This door closes the electrical bay at the back of an outdoor patrol robot and carries its controls and power units, about 2 kg. 150 a year. Places are (left of centre, above ground) in mm.

- Covers a tub 356 wide, underside at 75; an eaves lip ends at 346, outside it.
- Ten M4 posts: (±164, 100/180/260), (±50/±150, 335.5). Foam between.
- Hinge screws M4: (156, 128/152/208/232).
- Threaded barrels: M22 (0, 300), (125, 300); M18 (±120, 102); M16 (115, 258), (55, 291); M12 (70, 220), (115, 220).
- Boxes inside, each on two M4 level with its middle, pitch first: 70 (−103, 288); 60 (−103, 220); 56 (−103, 150); 36 (−18, 160); 40 (45, 160); 48 (114, 160).
- Speaker: same, 76 (0, 220), cone 58; must drain.
- Dock block at (0, 110): studs fill a slot 110 × 20; M5 at ±40, ±17.5.

Everything here is a hole in one plane, and the foam wants a flat face, so the door is a plain plate without folds: 4 mm aluminium 5052, laser cut and powder coated. The thickness gives the hinge screws 5.7 turns of M4 thread, so those four holes are tapped and need no nuts. All other round holes clear their screws and barrels by 0.2 to 0.5 mm.

The outline follows the tub, with its lower corners rounded to 8 mm. Its top edge stops at 345, 1 mm below the eaves lip, so that the door can swing out under the lip while rain drips off outside it.

The speaker sounds through five slots of 42 × 4 mm, all inside the 58 mm cone. A sixth, short slot has its lower edge at the cone's lowest point and drains it. The dock's studs get one long slot, with four M5 clearance holes around it.

The model, in CadQuery:

```python
"""Rear door."""

import cadquery as cq

TUB_T = 4
SKIN_T = 1.5
TUB_X = 178
FLOOR_Z = 75
DECK_Z = 355
RIM_Z = DECK_Z - SKIN_T
WALL_X = TUB_X - TUB_T
SEAL_Z = RIM_Z - 4
FRAME_W = 20
LINTEL_H = 28
DOOR_TOP = 345
DOOR_SCREWS = [(s * (WALL_X - FRAME_W / 2), z) for s in (1, -1) for z in (100, 180, 260)] + [(x, SEAL_Z - LINTEL_H / 2) for x in (-150, -50, 50, 150)]
HINGE_Z = (140, 220)
HINGE_R = 4
HINGE_HOLES = [(26, y) for y in (-12, 12)]
BRIDGE, NET_SWITCH, CONVERTER = (90, 60, 26, 70, (-103, 288)), (80, 54, 24, 60, (-103, 220)), (74, 54, 24, 56, (-103, 150))
CHARGE_GUARD, CONTACTOR, FUSE_BOX = (50, 30, 16, 36, (-18, 160)), (56, 44, 48, 40, (45, 160)), (64, 40, 30, 48, (114, 160))
STOP_AT, SWITCH_AT, SOCKET_AT, RELEASE_AT, MIC_AT, WEATHER_AT = (0, 300), (125, 300), (115, 258), (55, 291), (70, 220), (115, 220)
SPEAKER_AT, SPEAKER_PITCH, SPEAKER_CONE, DOCK_AT, REAR_PROBES = (0, 220), 76, 58, (0, 110), [(s * 120, 102) for s in (1, -1)]
DOCK_POCKET = (110, 20, 36)
DOCK_SCREWS = [(x, y) for x in (-40, 40) for y in (-17.5, 17.5)]
CLEAR = {3: 3.4, 4: 4.5, 5: 5.5, 6: 6.6, 8: 9}


def base_holes(unit):
    """The two screw holes of a unit, on the plate that carries it."""
    *_, pitch, (x, y) = unit
    return [(x + s * pitch / 2, y) for s in (-1, 1)]


DOOR_UNITS = (BRIDGE, NET_SWITCH, CONVERTER, CHARGE_GUARD, CONTACTOR, FUSE_BOX, (SPEAKER_PITCH, SPEAKER_AT))

door = (
    cq.Workplane("XY")
    .moveTo(0, (FLOOR_Z + DOOR_TOP) / 2)
    .rect(2 * TUB_X, DOOR_TOP - FLOOR_Z)
    .extrude(TUB_T)
    .faces("<Y")
    .edges("|Z")
    .fillet(2 * TUB_T)
)

for places, d in (
    ([STOP_AT, SWITCH_AT], 22.3),
    (REAR_PROBES, 18.3),
    ([SOCKET_AT, RELEASE_AT], 16.2),
    ([MIC_AT, WEATHER_AT], 12.2),
    (DOOR_SCREWS + [p for unit in DOOR_UNITS for p in base_holes(unit)], CLEAR[4]),
    ([(TUB_X + HINGE_R - x, z + y) for z in HINGE_Z for x, y in HINGE_HOLES], 4),
    ([(DOCK_AT[0] + x, DOCK_AT[1] + y) for x, y in DOCK_SCREWS], CLEAR[5]),
):
    door = door.pushPoints(places).circle(d / 2).cutBlind(TUB_T)

speaker_x, speaker_y = SPEAKER_AT
door = (
    door.pushPoints([(speaker_x, speaker_y + 9 * i) for i in range(-2, 3)])
    .slot2D(42, 4)
    .cutBlind(TUB_T)
    .pushPoints([(speaker_x, speaker_y + 2 - SPEAKER_CONE / 2)])  # drains the cone
    .slot2D(10, 4)
    .cutBlind(TUB_T)
    .pushPoints([DOCK_AT])
    .slot2D(*DOCK_POCKET[:2])
    .cutBlind(TUB_T)
)

result = door
```
